- In a robot joint's holding brake, a lined wheel slips between two of these parts under overload. They turn with the motor shaft.
- Shaft: hard anodised aluminium 7075-T6, 21.94 mm diameter, with one flat 10.3 mm from the axis. The part must slide along it.
- Lining: a ring of 23 to 30 mm diameter, friction 0.35 on steel.
- On the other face: a shaft shoulder, or a wave spring of 22.4 to 28 mm diameter.
- Clamping force up to 80 N, so each part passes on 80 × 0.35 × 0.01325 = 0.37 N m.
- Axial room: 1 mm each.
- Dry, inside a sealed joint that may stand idle for months.
- 12,000 a year, two in each of six joints.

Rust on the rubbing face would change the slip torque after a long rest, so the ring is 304 stainless. It is a flat blank without bends, laser cut from 0.8 mm sheet and tumbled to take off the burr.

The outside is 30 mm, the same as the lining, so the whole lining bears. The bore is 22.2 mm, which leaves 0.13 mm round the shaft for sliding.

A flat in the bore, 10.4 mm from the axis, drives the ring. The shaft's flat is 7.5 mm wide, but the play lets the ring turn and shift until the edge of that flat bears 3.1 mm from the middle: 0.37 N m / 0.0031 m is about 120 N on the edge of the sheet. Annealed 304 yields at about 210 MPa and the aluminium shaft at about 500 MPa, so it is the ring's flat that beds in, until 120 / (0.8 × 210) = 0.7 mm of it bears; that is only about 0.04 mm deep, and does no harm. The flat saves a separate key. Both rings of a brake are the same piece and fit either way round.

The model, in FreeCAD:

```python
"""Friction ring. One on each side of the lined brake wheel; the shaft's flat drives them."""

import FreeCAD as App
import Part
from FreeCAD import Vector

WHEEL_BORE_R = 11
FRICTION_RING_R = 15
FRICTION_RING_T = 0.8
FRICTION_RING_FLAT = 10.3

bore = Part.makeCylinder(WHEEL_BORE_R + 0.1, FRICTION_RING_T)
flat = Part.makeBox(1, WHEEL_BORE_R, FRICTION_RING_T,
                    Vector(FRICTION_RING_FLAT + 0.1, -WHEEL_BORE_R / 2, 0))
ring = Part.makeCylinder(FRICTION_RING_R, FRICTION_RING_T).cut(bore.cut(flat))

result = ring
Part.show(result)
```
